This piece takes a hand syringe at one end and holds a thin 316 stainless tube at the other, in a laboratory adapter made 2,000 times a year. Measured from the mouth face, the socket follows ISO 594-1: 4.270 to 4.315 mm wide, 6% taper, at least 7.5 mm deep, with syringe tips reaching up to 6.5 mm in. For the first 5 mm the outside must stay within 6.73 mm to enter a lock collar. The tube, 1.59 ± 0.025 mm outside and 1.0 mm inside, ends on the axis 9.1 mm from the mouth and leaves at the back; its joint must be permanent and leaktight. Allow 17 mm of length, 9 mm of width and 3 g. Fingers hold it against a 27 N push, a 100 N mm twist and a 70 N pull, and it sees 10 bar, solvents and steam at 121 °C.

The tube is 316, so the hub is too: the two can be laser welded without filler, and nothing else meets the solvents. I turn it from 6.0 mm hexagon bar, whose flats remain as the finger grip. The bar's corners are 6.93 mm, so the front is turned to a 5.6 mm barrel and the flange corners to 6.7 mm to enter a collar.

The taper, extended to the mouth plane, is 4.29 mm across; it ends 8.5 mm deep, 2 mm beyond the deepest syringe tip. The 0.8 mm flange gives metal around the 0.5 mm lead-in. A 118° drill cone drains the socket and ends at 9.1 mm, flush with the tube.

The seat is 1.65 mm right through, which leaves 0.035 mm of play on the largest tube and a narrow gap to weld. A hollow-curved nose brings the 15 mm hub down to 2.3 mm at its end. A 1.85 mm lead-in leaves a thin rim there, 0.225 mm, that melts easily onto the tube.

The model, in CadQuery:

```python
"""Hub, measured from the end of its nose; the mouth face is at z = HUB_L."""

import cadquery as cq
from math import cos, radians, tan

HUB_AF = 6.0
HUB_L = 15.0
NOSE_FACE_D = 2.3
NOSE_D = 3.4
NOSE_L = 5.6
NOSE_R = 14.0
GRIP_END = 9.5
GRIP_BACK_ANGLE = 20
BARREL_D = 5.6
FLANGE_T = 0.8  # a plain hexagon without lugs: this is a Luer slip hub, held by its taper
FLANGE_D = 6.7  # corners broken by 0.1 to the ISO 594-2 hub size, 6.73 at most, so that a lock syringe seats too
LUER_D = 4.29  # mouth of the ISO 594-1 female Luer socket, 4.270 to 4.315
LUER_TAPER = 0.06
LUER_L = 8.5
LUER_LEAD_IN = 0.5
DRILL_POINT = 118  # the socket's floor drains into the tube
SEAT_D = 1.65  # right through to the socket; a slip fit on drawn tube of up to 1.615
SEAT_MOUTH_D = 1.85  # lead-in for the tube, closed by the weld
SEAT_MOUTH_ANGLE = 120


def corners(af):
    """A hexagon's size across its corners."""
    return af / cos(radians(30))


def rise(run, angle):
    return run * tan(radians(angle))


HUB_R = corners(HUB_AF) / 2 + 0.05
LUER_FLOOR_R = (LUER_D - LUER_TAPER * LUER_L) / 2
NOSE_OUTLINE = [(NOSE_FACE_D / 2, 0), (NOSE_D / 2, (NOSE_D - NOSE_FACE_D) / 2), (HUB_R, NOSE_L)]
BARREL_OUTLINE = [
    (HUB_R, GRIP_END - rise(HUB_R - BARREL_D / 2, GRIP_BACK_ANGLE)),
    (BARREL_D / 2, GRIP_END),
    (BARREL_D / 2, HUB_L - FLANGE_T),
    (FLANGE_D / 2, HUB_L - FLANGE_T),
    (FLANGE_D / 2, HUB_L),
]
SOCKET_OUTLINE = [
    (LUER_D / 2 + LUER_LEAD_IN, HUB_L),
    ((LUER_D - LUER_TAPER * LUER_LEAD_IN) / 2, HUB_L - LUER_LEAD_IN),
    (LUER_FLOOR_R, HUB_L - LUER_L),
    (0, HUB_L - LUER_L - rise(LUER_FLOOR_R, 90 - DRILL_POINT / 2)),
]

hub = cq.Workplane("XY").polygon(6, corners(HUB_AF)).extrude(HUB_L)

# Hollow-curved nose with a chamfered end
nose = (
    cq.Workplane("XZ")
    .moveTo(HUB_R, 0)
    .lineTo(*NOSE_OUTLINE[0])
    .lineTo(*NOSE_OUTLINE[1])
    .radiusArc(NOSE_OUTLINE[2], NOSE_R)
    .close()
    .revolve(360, (0, 0, 0), (0, 1, 0))
)
hub = hub.cut(nose)

# Barrel, and the corners of the flange
barrel = (
    cq.Workplane("XZ")
    .polyline([*BARREL_OUTLINE, (HUB_R, HUB_L)])
    .close()
    .revolve(360, (0, 0, 0), (0, 1, 0))
)
hub = hub.cut(barrel)

# Luer socket
socket = (
    cq.Workplane("XZ")
    .polyline([(0, HUB_L), *SOCKET_OUTLINE])
    .close()
    .revolve(360, (0, 0, 0), (0, 1, 0))
)
hub = hub.cut(socket)

# Tube seat
hub = (
    hub.faces("<Z")
    .workplane(origin=(0, 0, 0))
    .cskHole(SEAT_D, SEAT_MOUTH_D, SEAT_MOUTH_ANGLE)
)

result = hub
```
